Two of these gears work in each cleaning robot, one on the motor and one on the brush shaft, so 1,000 are needed a year. Each meshes at 60 mm centres with a 60-tooth wheel of module 1.5 and 20° pressure angle, whose teeth lie 5 to 17 mm from the gear's seat, which is a shoulder on the motor's shaft and a 16 mm spacer on the brush's. The shaft is 12 mm across, with a 4 × 4 × 12 mm key standing 1.5 mm proud. A 16 mm washer on the shaft's end clamps the gear at 17 mm from the seat. It carries 7.7 N m at 150 rpm, and 15 N m if the brush jams, in a greased and closed box.

The centre distance settles the teeth: 2 × 60 / 1.5 − 60 = 20, on a 30 mm pitch circle. A jam puts 15 / 0.015 = 1,000 N on one tooth, and 1,000 / (12 × 1.5 × 0.32) gives about 174 MPa at its root. Small teeth that run for years also need hard flanks, so I choose 16MnCr5, turned, broached and hobbed, then case-hardened, with the bore ground afterwards.

The face is 12 mm wide, like the wheel's. A 22 mm hub, 5 mm long, brings the teeth into the wheel's plane and bears on the seat, so the gear needs no spacer of its own. The keyway is 1.8 mm deep, which leaves 0.3 mm over the key and about 5 mm of metal under the tooth roots. It runs the whole length, as a broach needs. The teeth are thinned by 0.12 mm for backlash.

CAD program (CadQuery, mm):

```python
"""Pinion."""

from math import acos, cos, degrees, radians, sin, sqrt, tan
import cadquery as cq

EDGE = 0.5
GEAR_M, PRESSURE, BACKLASH = 1.5, 20, 0.12
PINION_N = 20
GEAR_W = 12
GEAR_HUB = 5
GEAR_HUB_D = 22
HUB_R = 1
BORE = 12
KEY_W = 4
KEY_WAY = 1.8


def gear_teeth(teeth, start):
    """A disc with involute teeth, one of them on +x."""
    pitch, alpha = GEAR_M * teeth / 2, radians(PRESSURE)
    base, root, tip = pitch * cos(alpha), pitch - 1.25 * GEAR_M, pitch + GEAR_M
    involute = lambda r: degrees(tan(acos(base / r)) - acos(base / r))
    half = lambda r: 90 / teeth - degrees(BACKLASH / 2 / pitch) + involute(pitch) - involute(max(r, base))
    polar = lambda r, a: (r * cos(radians(a)), r * sin(radians(a)))
    low, step = max(root, base), 360 / teeth
    radii = [low + (tip - low) * f for f in (0, 0.15, 0.4, 0.7, 1)]
    sketch = cq.Workplane("XY", origin=(0, 0, start)).moveTo(*polar(root, -half(root)))
    for middle in (step * k for k in range(teeth)):
        if root < base:
            sketch = sketch.lineTo(*polar(base, middle - half(base)))
        sketch = (
            sketch.spline([polar(r, middle - half(r)) for r in radii[1:]], includeCurrent=True)
            .threePointArc(polar(tip, middle), polar(tip, middle + half(tip)))
            .spline([polar(r, middle + half(r)) for r in radii[-2::-1]], includeCurrent=True)
        )
        if root < base:
            sketch = sketch.lineTo(*polar(root, middle + half(root)))
        sketch = sketch.threePointArc(polar(root, middle + step / 2), polar(root, middle + step - half(root)))
    return sketch.close().extrude(GEAR_W)


hub = GEAR_HUB_D / 2
boss = (
    cq.Workplane("XZ")
    .moveTo(0, 0)
    .lineTo(hub - EDGE, 0)
    .lineTo(hub, EDGE)
    .lineTo(hub, GEAR_HUB - HUB_R)
    .threePointArc(
        (hub + HUB_R * (1 - sqrt(0.5)), GEAR_HUB - HUB_R * (1 - sqrt(0.5))),
        (hub + HUB_R, GEAR_HUB),
    )
    .lineTo(hub + 1.5 * HUB_R, GEAR_HUB)
    .lineTo(0, GEAR_HUB + HUB_R)
    .close()
    .revolve(360, (0, 0, 0), (0, 1, 0))
)

gear = gear_teeth(PINION_N, GEAR_HUB).union(boss)
gear = gear.faces("<Z").workplane().hole(BORE)
gear = gear.edges("%CIRCLE").filter(lambda e: abs(e.radius() - BORE / 2) < 0.01).chamfer(EDGE)

keyway = cq.Workplane("XY").box(BORE / 2 + KEY_WAY, KEY_W, GEAR_HUB + GEAR_W, centered=(False, True, False))

result = gear.cut(keyway)
```
